In a small vise, the rounded end of a soft steel screw turns while it pushes on an aluminium jaw. This piece lies loose between them and keeps the screw from grinding into the jaw.

- It sits on the flat floor of a blind bore 8 mm in diameter and must drop in by hand.
- The screw's end has a 20 mm crown radius and is centred on the bore.
- A pin in the screw's groove must stay clear of both groove walls in clamping. That holds for any thickness between 0.5 and 2 mm.
- Thrust is 1,000 N in rated use and 2,200 N from a strong hand, with the screw turning under load.
- The bore is greased, but some dust gets in.
- It should last 10,000 clampings.
- 50,000 are needed a year.

The crowned end presses on a small spot, so the face must be hard and the piece stiff enough to spread the load. I use spring steel strip, blanked in one stroke, tumbled to remove burrs and blackened.

The diameter is 7.8 mm, which drops into the 8 mm bore with 0.2 mm to spare and covers nearly all of its floor. At 2,200 N the mean pressure on the aluminium is 2,200 / 47.8 = 46 MPa.

The thickness is 1.5 mm. Within the permitted 0.5 to 2 mm, that leaves 1 mm for wear before the pin meets a groove wall, and 0.5 mm of play on the other side. The disc is plain and the same on both faces, so it cannot go in the wrong way round. Its life is still to be tested.

The model, in FreeCAD:

```python
"""Thrust disc. Hard steel for the screw's tip to turn on"""

import FreeCAD as App
import Part
from FreeCAD import Vector

BORE_D = 8
DISC_D, DISC_T = BORE_D - 0.2, 1.5

result = Part.makeCylinder(DISC_D / 2, DISC_T, Vector(0, 0, 0), Vector(0, 0, 1))
Part.show(result)
```
